- The plate between a robot's equipment bay and its deck. It carries the outer shell and a circuit board.
- Datum: plate centre, x right, y forward, mm.
- Eight posts below, 15.9 across, each with a pilot 9.7 × 1.5 high; eight spacers above, 15 across, each with a pilot 9.7 × 3 long. Both at (±96, ±175), (±175, ±96). M6 screws run through and clamp the stack.
- Shell on top: M4 at (±120, ±191), (±191, ±120). Inside, at the plate's top, it is 460 across, corners R125 about (±93, ±93).
- Board below on M3 standoffs: (±70, 23), (0, 23), (±70, −67), (0, −67).
- Scanner, 56 across, passes upward at (0, 183).
- Panel buttons at x −44, 0 and 44 reach in from the rear to y −211, with nuts up to 22 across at plate level.
- Cables: 26 mm grommet at (−110, −14).
- 60 a year.

The deck's load passes through this plate only where posts and spacers clamp it, so it can be light: 4.76 mm 6061-T6, laser-cut, tapped and painted.

The thickness follows from the pilots. Post and spacer share one 10 mm hole, and 1.5 + 3 mm of pilot fit in 4.76 mm without touching. One plain hole thus lines up both neighbours. It is also enough for M4 and M3 threads, so nothing needs a nut.

The outline is 452 mm across and leaves about 4 mm to the shell all round. At the rear a notch 128 mm wide runs in to y −202 and frees the space behind the buttons. The scanner passes through a 62 mm hole with 3 mm to spare all round. A 26 mm hole takes the cable grommet.

CAD program (build123d, mm):

```python
"""Middle plate."""

import math
from collections import namedtuple
from build123d import *

HALF = 240  # deck rim, centre to side; every other outline is an offset of this one
CORNER_AT, CORNER_R = 93, 135
MIDDLE_OUT = -14
MIDDLE_T = 4.76
POST_NEAR, POST_FAR = 96, 175
SPACER_PILOT = 10
BUTTON_X = 44
BATTERY_Y = -22
POWER_BOARD = (150, 100)
SCANNER_D = 56
SCANNER_Y = 183
DUCT_AT = (-110, -14)
DUCT_D = 26
PITCH = {2: 0.4, 2.5: 0.45, 3: 0.5, 4: 0.7, 5: 0.8, 6: 1, 8: 1.25, 10: 1.5, 12: 1.5}
DOWN = (Align.CENTER, Align.CENTER, Align.MAX)


def sin(angle):
    return math.sin(math.radians(angle))


def cos(angle):
    return math.cos(math.radians(angle))


def section(*points):
    """Half section of a round piece from (diameter, z) corners; a third number chamfers that corner."""
    corners = [Vector(p[0] / 2, 0, p[1]) for p in points]
    outline = []
    for k, (point, here) in enumerate(zip(points, corners)):
        beside = (corners[k - 1], corners[(k + 1) % len(corners)]) if len(point) > 2 else ()
        outline += [here + (other - here).normalized() * point[2] for other in beside] or [here]
    return Face(Wire.make_polygon(outline))


Holes = namedtuple("Holes", "spots d depth kind blind head sink", defaults=("drill", False, None, None))


def spots(points, z, way=1):
    return [Plane((x, y, z), (1, 0, 0), (0, 0, way)) for x, y in points]


def corners(dx, dy, at=(0, 0)):
    return sorted({(at[0] + sx * dx / 2, at[1] + sy * dy / 2) for sx in (-1, 1) for sy in (-1, 1)})


def drill(*sets):
    """Cuts sets of holes into the part being built."""
    for h in sets:
        with Locations(*[spot.location for spot in h.spots]):
            if h.sink:
                add(Solid.revolve(section((0, 0.5), (h.sink + 1, 0.5), (h.d, (h.d - h.sink) / 2), (h.d, -h.depth), (0, -h.depth)), 360, Axis.Z), mode=Mode.SUBTRACT)
            else:
                Cylinder(h.d / 2, h.depth, align=DOWN, mode=Mode.SUBTRACT)
            if h.blind:
                core, deep = (h.d - PITCH[h.d], h.depth + 2 * PITCH[h.d]) if h.kind == "tap" else (h.d - 0.2, h.depth + 1) if h.kind == "ream" else (h.d, h.depth)
                add(Solid.revolve(section((0, 0), (core, 0), (core, -deep), (0, -deep - 0.3 * core)), 360, Axis.Z), mode=Mode.SUBTRACT)
            if h.head:
                Cylinder(h.head[0] / 2, h.head[1], align=DOWN, mode=Mode.SUBTRACT)


SIDE_AT = ((HALF - CORNER_R) ** 2 - 2 * CORNER_AT ** 2) / (2 * (CORNER_AT - HALF + CORNER_R))  # the bowed sides' centres lie this far beyond the middle
POSTS = corners(2 * POST_NEAR, 2 * POST_FAR) + corners(2 * POST_FAR, 2 * POST_NEAR)
SHELL_SCREWS = corners(240, 382) + corners(382, 240)
POWER_SCREWS = corners(POWER_BOARD[0] - 10, POWER_BOARD[1] - 10) + corners(0, POWER_BOARD[1] - 10)  # from the board's middle, which lies over the battery's


def plan(offset, z=0):
    """The base's outline, moved outward by offset: four bowed sides and four round corners."""
    r, angle = CORNER_R + offset, math.degrees(math.atan2(CORNER_AT, CORNER_AT + SIDE_AT))
    u, v, w = CORNER_AT + r * cos(angle), CORNER_AT + r * sin(angle), CORNER_AT + r * cos(45)
    quarter = [Edge.make_three_point_arc((u, -v, z), (HALF + offset, 0, z), (u, v, z)), Edge.make_three_point_arc((u, v, z), (w, w, z), (v, u, z))]
    return Face(Wire([edge.rotate(Axis.Z, 90 * k) for k in range(4) for edge in quarter]))


def at_battery(points):
    return [(x, y + BATTERY_Y) for x, y in points]


def middle_holes():
    return dict(posts=Holes(spots(POSTS, MIDDLE_T), SPACER_PILOT, MIDDLE_T), shell=Holes(spots(SHELL_SCREWS, MIDDLE_T), 4, MIDDLE_T, "tap"),
                board=Holes(spots(at_battery(POWER_SCREWS), MIDDLE_T), 3, MIDDLE_T, "tap"), duct=Holes(spots([DUCT_AT], MIDDLE_T), DUCT_D, MIDDLE_T))


with BuildPart() as plate:
    with BuildSketch():
        add(plan(MIDDLE_OUT))
        with Locations((0, -HALF)):
            RectangleRounded(2 * BUTTON_X + 40, 76, 8, mode=Mode.SUBTRACT)  # behind the buttons
        with Locations((0, SCANNER_Y)):
            Circle(SCANNER_D / 2 + 3, mode=Mode.SUBTRACT)
    extrude(amount=MIDDLE_T)
    drill(*middle_holes().values())

result = plate.part
```
